The sheet hood over a robot's rear drive weighs about 1.8 kg and is screwed to an upright cover frame in front of it. At the middle of the hood's top edge there is a screw place but nothing to screw into, as the hood's own sheet cannot be bent down there. A small part must provide the thread. The hood's top is 1.5 mm steel, and the M4 screw comes from the front, through the frame, 10.5 mm below the top's inner face. Nobody can hold a nut behind it. Swinging shakes the hood, and up to 30 N may fall on this screw. One per robot, 200 a year.

An angle welded under the hood's top puts a face just behind the frame. I laser-cut it from 1.5 mm DC01, the hood's own material and thickness, so that it spot-welds cleanly and is painted with the hood.

It has one bend and two legs of 20 mm, and is 40 mm long. The level leg gives room for the weld spots. The hanging leg has a 5.4 mm hole for an M4 clinch nut, which stays in place when the screw is out, so no hand is needed behind.

The hole's centre is 10.5 mm from the angle's top face, to meet the screw. The nut's body, 7.9 mm across, clears the inside of the bend by 3.5 mm, and 9.5 mm of sheet remains from the hole's centre to the lower edge. For 30 N, no thicker sheet is needed.

CAD program (FreeCAD, mm):

```python
"""Hood tab."""

import math

import FreeCAD as App
import Part
from FreeCAD import Vector

FORE = Vector(1, 0, 0)
FAR = Vector(0, 1, 0)
CLINCH = {4: (5.4, 7.9, 2), 5: (6.4, 8.7, 2), 6: (8.7, 11, 4)}  # hole, body, height
SHEET = 1.5
TAB = 20
TAB_L = 40
TAB_HOLE = 10.5

r = SHEET
bend = r + SHEET  # outside radius, also the distance of the bend's axis from both outer faces
y = -TAB_L / 2


def bend_middle(radius):
    """The point halfway round the bend at that radius."""
    d = radius * math.sqrt(0.5) - bend
    return Vector(d, y, d)


outer_start = Vector(0, y, -TAB)
outer_low = Vector(0, y, -bend)
outer_high = Vector(-bend, y, 0)
outer_end = Vector(-TAB, y, 0)
inner_end = Vector(-TAB, y, -SHEET)
inner_high = Vector(-bend, y, -SHEET)
inner_low = Vector(-SHEET, y, -bend)
inner_start = Vector(-SHEET, y, -TAB)

section = Part.Wire([
    Part.LineSegment(outer_start, outer_low).toShape(),
    Part.Arc(outer_low, bend_middle(bend), outer_high).toShape(),
    Part.LineSegment(outer_high, outer_end).toShape(),
    Part.LineSegment(outer_end, inner_end).toShape(),
    Part.LineSegment(inner_end, inner_high).toShape(),
    Part.Arc(inner_high, bend_middle(r), inner_low).toShape(),
    Part.LineSegment(inner_low, inner_start).toShape(),
    Part.LineSegment(inner_start, outer_start).toShape(),
])
part = Part.Face(section).extrude(FAR * TAB_L)

hole = Part.makeCylinder(CLINCH[4][0] / 2, SHEET, Vector(-SHEET, 0, -TAB_HOLE), FORE)

result = part.cut(hole)
Part.show(result)
```
